We need the floor of a 61 kg competition robot, one a year. The datum is the frame's centre, with x forward.

- It ties together four outer tubes centred 337.3 mm from the datum and two cross tubes at y = ±206.7. All are 25.4 mm wide, with undersides 64.2 mm above the carpet.
- A steered wheel sweeps a 54 mm radius round each (±283, ±283).
- A foam ring 51 mm thick slides underneath.
- A 5 mm plate lies under your part from x = 87 to 246 and backs up a 5.8 kg battery.
- Rollers reach down past the floor from x = -74 to 84 and from 249 to 313. Their shaft ends reach y = ±200.
- A power hub, a main breaker, a gyro, a computer, a sensor board, two wire duct posts and the controller's legs stand on top. Two funnels that guide the ring hang below.
- Five M5 bolts from each wheel's module pass down through the tubes and your part.

Other robots ram the frame, so it must stay square. Keep it light.

Height decides the thickness. Between tubes and carpet there are 64.2 mm; the ring takes 51 and the backing plate 5. A 2 mm sheet leaves 6.2 mm for screw heads and clearance.

A flat 5052 sheet riveted under all six tubes also braces the frame in its own plane, which keeps it square when rammed. It is laser-cut in one piece, deburred and powder-coated.

The corners are notched to stay 60 mm from each wheel's steering axis, 6 mm outside the sweep. Two windows, x = -78 to 86 and 247 to 320, run out to y = ±202 and clear the rollers and their shaft ends.

Where nothing is fastened to the floor, rectangular bays are opened as two triangles with a diagonal rib between them. The rib keeps the bay stiff in shear, which a plain rectangular opening would not. The area under the battery stays closed apart from holes and two strap slots.

The model, in FreeCAD:

```python
"""Belly pan. x and y run from the frame's centre; z = 0 is the underside, 62.2 mm above the carpet."""

import math
import FreeCAD as App
import Part
from FreeCAD import Vector


def polar(r, angle, at=(0, 0)):
    return at[0] + r * math.cos(math.radians(angle)), at[1] + r * math.sin(math.radians(angle))


def heading(a, b):
    return math.degrees(math.atan2(b[1] - a[1], b[0] - a[0]))


SIDES = (-1, 1)  # near, far
CLEAR3 = 3.4
CLEAR4 = 4.5
CLEAR5 = 5.5
RIVET_HOLE = 4.9
TUBE_W = 25.4
SKIN = 2
HALF = 350
RAIL_MID = HALF - TUBE_W / 2
CROSS_IN = 194
CROSS_MID = CROSS_IN + TUBE_W / 2
RAIL_RIVETS, CROSS_RIVETS, DOUBLER_RIVETS = (-150, 0, 150), (-250, -100), (100, 135, 170, 235)
ROLLER_WINDOWS = ((-78, 86), (247, 320))
RELIEF_DEPTH = 8
WHEEL_AT = 283
RAIL_BOLTS, CROSS_BOLT = (-55, -80), -78
MODULE_BOLTS = [(RAIL_MID - WHEEL_AT, v) for v in RAIL_BOLTS] + [(u, RAIL_MID - WHEEL_AT) for u in RAIL_BOLTS] + [(CROSS_BOLT, CROSS_BOLT)]
BOARD_IN = 356
ANGLE_HOLE = BOARD_IN - RAIL_MID
FUNNEL_POSTS = [(104, 240), (202, 274)]
DUCT_Y = -311
DUCT_POSTS = (-40, 28)
BATTERY = (77, 181, 167)
BATTERY_AT = (155.5, 66.5)
BATTERY_ANGLE_L = 70
BATTERY_ANGLES = [BATTERY_AT[0] + a * BATTERY[0] / 2 for a in SIDES]
STAND_X = 100
STAND_W = 146
STAND_Y = (-150, -50)
STAND_RIVETS = [(STAND_X + x, y) for x in (20, STAND_W - 20) for y in (STAND_Y[0] - 15, STAND_Y[1] + 15)]
HUB_AT = (-180, 0)
BREAKER_AT = (50, 272)
GYRO_AT = (-101, 0)
COMPUTER_AT = (175, sum(STAND_Y) / 2)
BOARD_AT = (225, 2)
HUB_SCREWS = [(-45, -100), (45, 100)]
BREAKER_SCREWS = [(-28, -16), (28, 16)]
GYRO_SCREWS = [(-15, -15), (15, 15)]
COMPUTER_SCREWS = [(-40, -22), (40, 22)]
BOARD_HOLES = [(a * 13, b * 23) for a in SIDES for b in SIDES]


def rounded(corners):
    """A polygon of (x, y, corner radius)."""
    points, edges, ends = [Vector(x, y, 0) for x, y, r in corners], [], []
    for k, corner in enumerate(corners):
        p, r = points[k], corner[2]
        a, b = (points[k - 1] - p).normalize(), (points[(k + 1) % len(points)] - p).normalize()
        half = a.getAngle(b) / 2
        ends.append((p + a * (r / math.tan(half)), p + (a + b).normalize() * (r / math.sin(half) - r), p + b * (r / math.tan(half))))
    for (start, middle, end), following in zip(ends, ends[1:] + ends[:1]):
        edges.append(Part.Arc(start, middle, end).toShape())
        if (end - following[0]).Length > 1e-6:
            edges.append(Part.LineSegment(end, following[0]).toShape())
    return Part.Face(Part.Wire(edges))


def oblong(x0, x1, y0, y1, r):
    return rounded([(x0, y0, r), (x1, y0, r), (x1, y1, r), (x0, y1, r)])


def slab(face, z0, z1):
    """Extrudes a face from z0 to z1."""
    return face.translated(Vector(0, 0, z0)).extrude(Vector(0, 0, z1 - z0))


def pocket(body, faces, z0, z1):
    return body.cut([slab(face, z0, z1) for face in faces])


def holes(body, points, d, z0=-1, z1=20):
    return body.cut([Part.makeCylinder(d / 2, z1 - z0, Vector(x, y, z0)) for x, y in points])


def shifted(points, by):
    return [(p[0] + by[0], p[1] + by[1]) for p in points]


def strap_slots():
    return [oblong(-14, 14, -2, 2, 1).translated(Vector(BATTERY_AT[0], BATTERY_AT[1] + a * (BATTERY[1] / 2 + 1), 0)) for a in SIDES]


PAN_RIVETS = [p for s in SIDES for p in [(x, s * RAIL_MID) for x in RAIL_RIVETS] + [(s * RAIL_MID, y) for y in RAIL_RIVETS] + [(x, s * CROSS_MID) for x in CROSS_RIVETS]]
PAN_DOUBLER_RIVETS = [(x, s * CROSS_MID) for s in SIDES for x in DOUBLER_RIVETS]
BATTERY_BOLTS = [(x + a * ANGLE_HOLE, BATTERY_AT[1] + b * BATTERY_ANGLE_L / 3) for x, a in zip(BATTERY_ANGLES, SIDES) for b in SIDES]
DUCT_FEET = [(x + a * 8, DUCT_Y) for x in DUCT_POSTS for a in SIDES]

notch = [(HALF, 238, 3), (326, 238, 3), (326, 223, 5), (223, 223, 10), (223, 326, 5), (238, 326, 3), (238, HALF, 3)]
outline = [(*polar(math.hypot(x, y), heading((0, 0), (x, y)) + 90 * k), r) for k in range(4) for x, y, r in notch]
bays = [(x0, x1, *sorted((s * 232, s * 296))) for x0, x1 in ((-185, -70), (-60, 0)) for s in SIDES] + [(10, 90, -296, -232)]
bays += [(-316, -246, y, y + 82) for y in (-182, -88, 6, 100)] + [(-236, -88, -184, -122), (-160, -88, 122, 184), (-214, -130, -86, -4), (-214, -130, 4, 86)]

pan = slab(rounded(outline), 0, SKIN)
pan = pocket(pan, [oblong(x0, x1, -CROSS_IN - RELIEF_DEPTH, CROSS_IN + RELIEF_DEPTH, 5) for x0, x1 in ROLLER_WINDOWS], -1, 3)
for x0, x1, y0, y1 in bays:  # two triangles and a diagonal rib
    pan = pocket(pan, [rounded([(x0, y0, 5), (x1 - 8, y0, 5), (x0, y1 - 8, 5)]), rounded([(x1, y1, 5), (x0 + 8, y1, 5), (x1, y0 + 8, 5)])], -1, 3)
pan = pocket(pan, strap_slots(), -1, 3)
pan = holes(pan, PAN_RIVETS + PAN_DOUBLER_RIVETS + STAND_RIVETS, RIVET_HOLE)
pan = holes(pan, [(a * (WHEEL_AT + u), b * (WHEEL_AT + v)) for a in SIDES for b in SIDES for u, v in MODULE_BOLTS], CLEAR5)
pan = holes(pan, BATTERY_BOLTS + shifted(HUB_SCREWS, HUB_AT) + shifted(BREAKER_SCREWS, BREAKER_AT) + [(x, s * y) for s in SIDES for x, y in FUNNEL_POSTS], CLEAR5)
pan = holes(pan, DUCT_FEET, CLEAR4)
pan = holes(pan, shifted(GYRO_SCREWS, GYRO_AT) + shifted(COMPUTER_SCREWS, COMPUTER_AT) + shifted(BOARD_HOLES, BOARD_AT), CLEAR3)

result = pan.removeSplitter()
Part.show(result)
```
